This is the turning shell of a drone's motor: it joins magnet ring, shaft and propeller, and should also pull cooling air up through the coils. Take the shaft's collar, 15.5 mm across, as height 0. Above it the shaft is 10.03 mm thick, to be pressed in; from +15 it is 9.94 mm thick and runs on through the propeller, which it centres. The propeller seats at +16 mm, with a 30 mm hub and four M3 screws on a 23 mm circle that reach 6 mm in. The magnet ring is 86 mm across and 12 mm high, with its top at -5. The fixed coils reach up to -4.5, the fixed bearing hub in their middle, 29 mm across, to -2.5, and the pod's rim, with an 89 mm mouth, to -9.5. It turns at up to 3,700 rpm with 2.5 N m and 70 N of thrust, in rain. We build 600 a year.

Magnets, shaft and propeller must run true to each other. The ring's seat and the shaft's bore are therefore turned in one chucking, from 6061.

The ring is bonded 3.5 mm deep in an 88 mm skirt, against a shoulder. The skirt ends 1 mm above the pod's rim. A 1.6 mm thick brim, 98 mm across, reaches past the 89 mm mouth and throws rain clear of it.

Twelve radial slots, 12 mm wide, are milled into the underside and right through the skirt. The metal left between them forms the vanes of a centrifugal fan: air enters through a 52 mm eye and leaves through the skirt, under the brim. The vanes clear the coils by 1.5 mm.

The 30 mm hub matches the propeller's. Torque puts 2.5/(4 × 0.0115) = 54 N across each M3 screw, and the threads are 8 mm deep.

The part in build123d (millimetres):

```python
"""Motor bell. Its radial vanes draw about 2 litres of air a second in hover, up through the pod and between the coils.
The shaft's collar, height 0 in the brief, is at z = 32 here."""

import math
from build123d import *

RING_D = 86
RING_Z = (15, 27)
SPIGOT_D = 10
SKIRT_D, SKIRT_Z, BRIM_D, BRIM_Z, HUB_D, PROP_Z = 88, 23.5, 98, (32, 33.6), 30, 48
VANES, VANE_GAP, VANE_Z, FAN_EYE = 12, 12, 29, 52  # the bell's underside is a centrifugal fan, which blows out under the brim
PROP_PCD = 23


def polar(r, angle, across=0):
    a = math.radians(angle)
    return r * math.cos(a) - across * math.sin(a), r * math.sin(a) + across * math.cos(a)


def circle_of(diameter, count, start=0):
    return [polar(diameter / 2, start + 360 * k / count) for k in range(count)]


PROP_SCREWS = circle_of(PROP_PCD, 4, 45)


def turned(outline, axis=Axis.X):
    """A round piece from its half section: (along the axis, diameter)."""
    with BuildPart(mode=Mode.PRIVATE) as round_piece:
        with BuildSketch(Plane.XY if axis == Axis.X else Plane.XZ):
            Polygon(*[(z, d / 2) if axis == Axis.X else (d / 2, z) for z, d in outline], align=None)
        revolve(axis=axis)
    return round_piece.part


BELL_OUTSIDE = [(SKIRT_Z, SKIRT_D), (BRIM_Z[0], SKIRT_D), (BRIM_Z[0], BRIM_D), (BRIM_Z[1] - 0.4, BRIM_D), (BRIM_Z[1], BRIM_D - 0.8), (BRIM_Z[1], HUB_D + 3), (BRIM_Z[1] + 1.5, HUB_D), (PROP_Z - 0.5, HUB_D), (PROP_Z, HUB_D - 1)]
BELL_INSIDE = [(PROP_Z, SPIGOT_D), (BRIM_Z[0] + 0.5, SPIGOT_D), (BRIM_Z[0], SPIGOT_D + 1), (BRIM_Z[0], FAN_EYE), (VANE_Z, FAN_EYE), (VANE_Z, RING_D - 1.6),
               (RING_Z[1], RING_D - 1.6), (RING_Z[1], RING_D + 0.06), (SKIRT_Z + 0.3, RING_D + 0.06), (SKIRT_Z, RING_D + 0.66)]
PROP_TAP = 8

with BuildPart() as bell:
    add(turned(BELL_OUTSIDE + BELL_INSIDE, Axis.Z))
    with BuildSketch(Plane.XY.offset(BRIM_Z[0])), PolarLocations(0, VANES):
        Rectangle(BRIM_D / 2, VANE_GAP, align=(Align.MIN, Align.CENTER))
    extrude(amount=SKIRT_Z - BRIM_Z[0], mode=Mode.SUBTRACT)
    with Locations((0, 0, PROP_Z)), Locations(PROP_SCREWS):
        Hole(1.5, PROP_TAP)

result = bell.part
```
